In the base of a robot arm, a motor beside the turning axis drives a hollow 80:1 reducer. This gear sits on the reducer's input. Heights are measured from the end face of that input, positive toward the reducer.

- Input end: 54 mm outside, 36 mm bore, six M4 threads on a 45 mm circle. The gear must be centred on it.
- A 32 mm cable tube passes through the middle and turns at another speed.
- Pinion: 34 teeth, module 1.5, 20°, 56.25 mm from the axis. Its teeth run from −11 to +2 mm and are thinned by 0.07 mm.
- Seats and hardening may close the centres by 0.13 mm; the pair must stay free.
- Peak torque at the reducer's output 304 N m; input speed 4000 rpm.
- Runs in ISO VG 150 gear oil.
- 200 a year.

The centre distance sets the tooth count: 2 × 56.25 / 1.5 − 34 = 41. Peak torque here is 304 / 80 = 3.8 N m without losses. At about 70% efficiency in the reducer it is 5.4 N m, still only 177 N at the 30.75 mm pitch radius. Wear at 4000 rpm matters more than strength, so the gear is 42CrMo4, turned, hobbed and hardened, with its seat ground afterwards.

A 54 mm recess, 2 mm deep, centres the gear on the input's outside. The teeth run on over this recess, which gives them the pinion's full 13 mm width. The ring left under the tooth roots there is 1.9 mm thick. A small lead-in helps it onto the input. A grinding wheel can't leave the recess's inner corner sharp, and a rounded corner can hold the gear off its seat: a radius of 0.3 mm by up to 0.3 mm. So a relief groove runs round this corner, 0.5 mm wide and 0.3 mm deep in both wall and floor, turned before hardening. Beside the 0.4 mm lead-in it leaves 1.1 mm of wall to centre the gear, and at the groove 1.6 mm under the tooth roots.

Six 4.3 mm holes take the screws. The 36 mm bore leaves 2 mm all round the cable tube.

The teeth are thinned by 0.07 mm. With the pinion's 0.07 mm, the centres can close by 0.14 / (2 tan 20°) = 0.19 mm before the pair binds, more than the 0.13 mm expected.

CAD program (CadQuery, mm):

```python
"""A1 gear."""

import math
import cadquery as cq

module, gear, width, backlash = 1.5, 41, 11, 0.07
bore, in_d, in_bolts = 36, 54, (45, 6, 4)
PILOT = 2


def polar(r, angle):
    return r * math.cos(math.radians(angle)), r * math.sin(math.radians(angle))


def teeth(count, z0, z1):
    """A 20 degree involute outline with a tooth on +x."""
    pitch = module * count / 2
    base, tip, foot = pitch * math.cos(math.radians(20)), pitch + module, pitch - 1.25 * module

    def involute(r):
        a = math.acos(min(base / r, 1))
        return math.degrees(math.tan(a) - a)

    def half(r):
        return math.degrees((math.pi * module / 2 - backlash) / (2 * pitch)) + involute(pitch) - involute(r)

    def flank(r, way, k):
        return polar(r, 360 * k / count + way * half(r))

    outline = cq.Workplane("XY", origin=(0, 0, z0)).moveTo(*flank(foot, -1, 0))
    for k in range(count):
        outline = (
            outline.threePointArc(flank(pitch, -1, k), flank(tip, -1, k))
            .lineTo(*flank(tip, 1, k))
            .threePointArc(flank(pitch, 1, k), flank(foot, 1, k))
            .lineTo(*flank(foot, -1, k + 1))
        )
    return outline.close().extrude(z1 - z0)


def gear_shape():
    """z = 0 seats on the reducer's input end, which the recess centres."""
    # relief for the grinding wheel in the recess's corner, turned before hardening
    relief = [(in_d + 2 * out, z) for out, z in ((-0.5, 0), (-0.3, -0.3), (0.1, -0.3), (0.3, -0.1), (0.3, 0.3), (0, 0.5))]
    profile = [(0, -width), (bore, -width), (bore, 0), *relief, (in_d, PILOT - 0.4), (in_d + 0.8, PILOT), (0, PILOT)]
    return (
        cq.Workplane("XZ")
        .polyline([(d / 2, z) for d, z in profile])
        .close()
        .revolve(360, (0, 0, 0), (0, 1, 0))
    )


bolt_circle, bolt_count, bolt_d = in_bolts
holes = (
    cq.Workplane("XY", origin=(0, 0, -width))
    .polarArray(bolt_circle / 2, 180 / bolt_count, 360, bolt_count)
    .circle((bolt_d + 0.3) / 2)
    .extrude(width + 0.5)
)

result = teeth(gear, -width, PILOT).cut(gear_shape()).cut(holes)
```
